Between elbow and wrist, a robot arm that carries 5 kg needs a light, stiff link.

- It joins two end fittings whose shoulders are 222.5 mm apart and 76 mm across.
- From each shoulder a plug of 70.9 mm diameter reaches 28 mm inward. The joint is bonded, with 0.05 mm for glue all round.
- Each plug has a 4 mm dowel hole, 14 mm from its shoulder. The two dowels must lie on one line along the link, since they set the wrist's angle to the elbow.
- Three thin cables run through the middle. A cable tie grips the outside.
- Load: up to 204 N m, bending or twisting, the elbow drive's peak.
- Rain and latex; painted to match the arm.
- 50 a year.

A round tube resists bending equally in every direction, is twice as stout a section in twist, and leaves the middle free for cables. Drawn 6063 comes as 76 × 3 mm, flush with the fittings' shoulders, so the outside needs no machining.

Its 70 mm inside is only nearly round. I bore both ends to 71 mm, 28 deep, which gives an even glue gap round the plugs. The wall there is 2.5 mm: 204 N m on 10,270 mm³ is 20 MPa.

The glue has π × 71 × 28 = 6,250 mm² at each end. Twisted with 204 N m, it sees 0.9 MPa.

One 4 mm hole through the wall at each end takes the dowel, 14 mm in. Both are reamed in one jig, because an error between them would turn the wrist. The dowels also hold the parts while the glue sets.

The tube is painted outside, with the bonded bores masked.

The model, in build123d:

```python
"""Forearm tube."""

from math import atan2, cos, degrees, radians, sin
from types import SimpleNamespace as Sizes
from build123d import *

LEAD_IN = 0.5
SLIP = 0.04  # shaft under hole
AXLE_FIT = 0.01
BOND = 0.05  # glue gap on a diameter
PILOT_PLAY = 0.1  # spigots in the ports of the arm
BEARING_FLOAT = 0.8  # room behind an outer ring that slides in its seat
GROOVE_W, GROOVE_DEPTH = 1.35, 0.75  # times an O-ring's cord: squeezed by 25%, it fills 78%
LIP_SEAL = Sizes(width=5, case=1.5, lip=2.8, grip=0.3)  # the lips are drawn into their track by the grip
BEARINGS = {"6001": (12, 28, 8), "6005": (25, 47, 12), "6810": (50, 65, 7), "6806": (30, 42, 7)}
FOREARM = 376
LARGE = Sizes(
    name="Large", d=122, neck=112, blend=3, front=60, rear=60, port=72, ring=8.5, pocket=112, waist=102, seat=-41.5,
    spigot=100, spigot_l=12, port_n=8, port_m=4, port_screw=12, cup=72, track=104, seal=118,
    gear=Sizes(size=25, od=115, flange=9, pcd=102, n=12, m=4, body=90, depth=27.5, out=21, length=55.5, bore=29, shaft=35, out_d=76, out_pcd=57, in_d=42, in_pcd=35.5),
    motor=Sizes(od=85, stack=13, z=0, ends=5.5, gap=63, bore=51, rim=2),
    bearing="6810", shaft_bore=43, shaft_n=6, star=84, post_r=48, cap=120, cap_top=87, cap_edge=7, cap_screw=25,
    bus_plug=Sizes(tube_x=-42, port_x=29, back=7, room=23, pitch=3, entry=3.7, pegs=[(1.7, 3)]), motor_plug=Sizes(x=19, back=8.5, pitch=3.5, entry=2.6),
    clutch=60, stack_pins=22, phase_lead=2, brake_lead=(-36.8, 17), rated=87, peak=204, speed=150)
SMALL = Sizes(
    name="Small", d=80, neck=74, blend=2, front=45, rear=40, port=50.5, ring=7, pocket=72, waist=62, seat=-29.5,
    spigot=64, spigot_l=11, port_n=6, port_m=3, port_screw=10, cup=42, track=64, seal=76,
    gear=Sizes(size=14, od=74, flange=7, pcd=64, n=8, m=3, body=54, depth=26, out=19, length=52.5, bore=14, shaft=18, out_d=45, out_pcd=34, in_d=27, in_pcd=20.5),
    motor=Sizes(od=50, stack=14, z=1, ends=3.5, gap=38, bore=30, rim=1.6),
    bearing="6806", shaft_bore=26.6, shaft_n=3, star=54, post_r=31, cap=80, cap_top=67, cap_edge=8, cap_screw=8,
    bus_plug=Sizes(tube_x=-28, port_x=18, back=5.5, room=13.5, pitch=4, entry=1.3, pegs=[]), motor_plug=Sizes(x=18, back=5.5, pitch=4, entry=1),
    clutch=37, stack_pins=16, phase_lead=1.4, brake_lead=(-14.2, 20.5), rated=10, peak=36, speed=180)
BEARING_Z = 20
BULKHEAD_Z = 30
STAR_TOOTH = 4.5
GUARD = Sizes(gap=0.8, wall=1.5, side=1.1, height=8, spigot=2, ledge=2, play=0.2)
CODE_T, CODE_W, READ_GAP, READ_HEAD = 2, 3.5, 0.5, (5, 6, 2)
BOARD_T = 1.6
POSTS = (10, 11, 7)
DRIVE_BOARD_Z = BULKHEAD_Z + POSTS[0]
LOGIC_BOARD_Z = DRIVE_BOARD_Z + BOARD_T + POSTS[1]
TUBE_CODE_Z = LOGIC_BOARD_Z + BOARD_T + READ_HEAD[2] + READ_GAP
TUBE_CODE_SLIDE = 1
BRAKE_SCREWS = [(5.7, -9), (5.7, 9)]
FLANGE_FLOOR = 7
SHIELD_GAP = 0.3
CAP_SPIGOT = 7
CAP_RIM = 1.5
CAP_PLAY = 0.5
CAP_LAND = 1.2
CAP_CORD = 2
PORT_CORD, PORT_GAP = 1.5, 1.2  # squeezed by 20%
FORE_TUBE = 76
FORE_WALL = 3
FITTING_RING = 4
FITTING_L = 32
FORE_SEAT = 71
CLOCK_PIN = 4
FITTING_PIN_Z = 18
ELBOW_PORT = 95
DOWN = (Align.CENTER, Align.CENTER, Align.MAX)


def polar(r, angle, about=(0, 0)):
    return about[0] + r * cos(radians(angle)), about[1] + r * sin(radians(angle))


def circle_of(d, n, start=0):
    return [polar(d / 2, start + 360 * k / n) for k in range(n)]


def heading(a, b):
    return degrees(atan2(b[1] - a[1], b[0] - a[0]))


def toward(a, b, distance):
    return polar(distance, heading(a, b), a)


def radial(d, z, n, start):
    """Places round a cylinder, each looking outward."""
    return [Rot(0, 0, start + 360 * k / n) * Pos(d / 2, 0, z) * Rot(0, 90, 0) for k in range(n)]


def chamfered(points):
    """A corner (r, z, c) is broken by c."""
    out = []
    for k, p in enumerate(points):
        out += [toward(p, points[k - 1], p[2]), toward(p, points[(k + 1) % len(points)], p[2])] if len(p) > 2 else [p]
    return out


def profile(*points):
    """The section (r, z) of a round piece, to revolve about z."""
    with BuildSketch(Plane.XZ) as section:
        Polygon(*chamfered(points), align=None)
    return section.sketch


def both_ends(outside, inside):
    """The section of a piece that is the same at both ends; each list runs from the middle to the end."""
    half = [*outside, *inside[::-1]]
    return profile(*half, *[(p[0], -p[1], *p[2:]) for p in half[::-1]])


def bore(d, depth):
    Cylinder(d / 2, depth, align=DOWN, mode=Mode.SUBTRACT)


for j in (LARGE, SMALL):
    j.face = -j.front - j.ring  # where the next port begins
    j.output = j.seat - j.gear.out
    j.input = j.output - 1 + j.gear.length
    j.lip, j.pilot = j.gear.od + 0.6, j.spigot - PILOT_PLAY
    j.shaft = BEARINGS[j.bearing][0]
    j.shaft_d, j.shaft_tail, j.rotor_seat = j.shaft + AXLE_FIT, j.shaft - BOND, j.motor.bore - BOND
    j.flange_holes = circle_of(j.gear.pcd, j.gear.n, 180 / j.gear.n)
    j.output_holes = circle_of(j.gear.out_pcd, j.gear.n)
    j.shaft_holes = circle_of(j.gear.in_pcd, j.shaft_n)
    j.posts = circle_of(2 * j.post_r, 4, 45)
    j.pin_r = j.star / 2 - STAR_TOOTH / 2
    j.brake = Rot(0, 0, 180) * Pos(j.pin_r, 0, BULKHEAD_Z)
    j.brake_holes = [(-j.pin_r - x, y) for x, y in BRAKE_SCREWS]
    j.slot = (j.motor.od / 2 - 2.8, j.pocket / 2 - 0.8)
    j.board_r = j.pocket / 2 - 0.8
    j.collar, j.track_end, j.output_pilot = j.neck - 4, LIP_SEAL.width - j.front - SHIELD_GAP, j.gear.shaft + 5 - SLIP
    j.spigot_end = j.spigot_l - PORT_GAP
    j.port_ring, j.cap_bore = j.spigot - 2 * PORT_CORD - 1, j.cap - 2 * CAP_RIM
    j.cap_spigot, j.cap_ring = j.cap_bore - CAP_PLAY, j.cap_bore - 2 * GROOVE_DEPTH * CAP_CORD
    j.cap_groove = j.rear + CAP_SPIGOT - CAP_LAND - GROOVE_W * CAP_CORD
    j.rotor_head = (j.shaft + CODE_W) / 2
    j.notch_x, j.guard_x = j.star / 2 - 2.5, j.star / 2 + GUARD.gap
    j.tube_from = j.output - FLANGE_FLOOR + 1.5
    j.tube_l = TUBE_CODE_Z + CODE_T + TUBE_CODE_SLIDE - j.tube_from
    j.bores = [  # diameter, and the z where it ends; the reducer locates the shaft, so the bearing floats in its seat (H6)
        (j.lip, j.seat), (j.gear.body + 0.02, j.seat + j.gear.depth + 1), (j.motor.od + BOND, j.motor.z + j.motor.stack),
        (j.motor.od - 2 * j.motor.rim + 1.5, BEARING_Z), (BEARINGS[j.bearing][1] + AXLE_FIT, BEARING_Z + BEARINGS[j.bearing][2] + BEARING_FLOAT), (BEARINGS[j.bearing][1] - 4, BULKHEAD_Z)]
FORE_TUBE_L = FOREARM - ELBOW_PORT - SMALL.port - 2 * FITTING_RING
FORE_PINS = [radial(FORE_TUBE, z, 1, 90)[0] for z in (FITTING_PIN_Z - FITTING_RING, FORE_TUBE_L - FITTING_PIN_Z + FITTING_RING)]

end, seat = FORE_TUBE_L / 2, FORE_TUBE_L / 2 - FITTING_L + FITTING_RING
section = both_ends([(FORE_TUBE / 2, end)], [(FORE_TUBE / 2 - FORE_WALL, seat - LEAD_IN), (FORE_SEAT / 2, seat), (FORE_SEAT / 2, end, LEAD_IN)])
with BuildPart() as tube:
    revolve(Pos(0, 0, end) * section, Axis.Z)
    with Locations(*FORE_PINS):
        bore(CLOCK_PIN, 2 * FORE_WALL)

result = tube.part
```
